A plastic control bezel is screwed down from inside a steel cover. One lug on each side wall gives it a seat.

Datum: the wall's inner face, and the plane on which the bezel's bosses rest, square to that wall.

- Wall: DC01 steel, 1.5 mm, powder-coated after the lug is on it; no fastener may show outside
- Bosses: two, 7 mm across, centred 10 mm from the wall and 54 mm apart
- Screws: 3.5 mm tapping screws, driven from the side away from the bosses
- Load: 30 N on one boss, either way
- The same piece should serve left and right
- 2,000 a year

The wall is thin steel that gets painted later, so the lug is the same 1.5 mm DC01: it spot-welds to the wall from inside and is coated along with it. Laser and one bend make it.

One leg, 16 mm deep, lies against the wall for the welds. The other reaches 18 mm inward as the seat, so each boss is fully supported. The lug is 70 mm long, 8 mm beyond each hole centre.

A 30 N push acts 8.5 mm from the upright leg. Even if only a 20 mm strip carries it, the stress is 30 × 8.5 / (20 × 1.5² / 6) = 34 MPa, far below yield.

The holes are 4 mm for the 3.5 mm screws, which leaves the moulded bezel some room to settle. They lie evenly about the middle, so the lug turned round fits the other wall.

CAD program (FreeCAD, mm):

```python
"""Bezel lug."""

import math

import FreeCAD as App
import Part
from FreeCAD import Vector

HALF = 175
SHEET, BEND_R = 1.5, 1.5
LUG_X, LUG_HOLES, LUG_SPAN = 163.5, (2, 56), (-6, 64)
MID = SHEET / 2
LUG_LINE = [(-MID, -16), (-MID, -MID), (-18, -MID)]


def folded(line, thickness, radius, y):
    """The section of a folded sheet about its centre line."""
    (mid_x, foot), (_, mid_z), (end, _) = line
    inner, outer = radius, radius + thickness
    # Centre of the bend
    cx = mid_x - thickness / 2 - radius
    cz = mid_z - thickness / 2 - radius

    def bend(r):
        d = r * math.sqrt(0.5)
        return Part.Arc(
            Vector(cx + r, y, cz),
            Vector(cx + d, y, cz + d),
            Vector(cx, y, cz + r),
        ).toShape()

    flange = Part.makePolygon([
        Vector(cx, y, cz + outer),
        Vector(end, y, cz + outer),
        Vector(end, y, cz + inner),
        Vector(cx, y, cz + inner),
    ])
    leg = Part.makePolygon([
        Vector(cx + inner, y, cz),
        Vector(cx + inner, y, foot),
        Vector(cx + outer, y, foot),
        Vector(cx + outer, y, cz),
    ])
    return Part.Face(Part.Wire([bend(outer)] + flange.Edges + [bend(inner)] + leg.Edges))


width = LUG_SPAN[1] - LUG_SPAN[0]
lug = folded(LUG_LINE, SHEET, BEND_R, -width / 2).extrude(Vector(0, width, 0))
for y in LUG_HOLES:
    base = Vector(LUG_X - HALF + SHEET, y - sum(LUG_SPAN) / 2, -SHEET - 1)
    lug = lug.cut(Part.makeCylinder(2, SHEET + 2, base))

result = lug
Part.show(result)
```
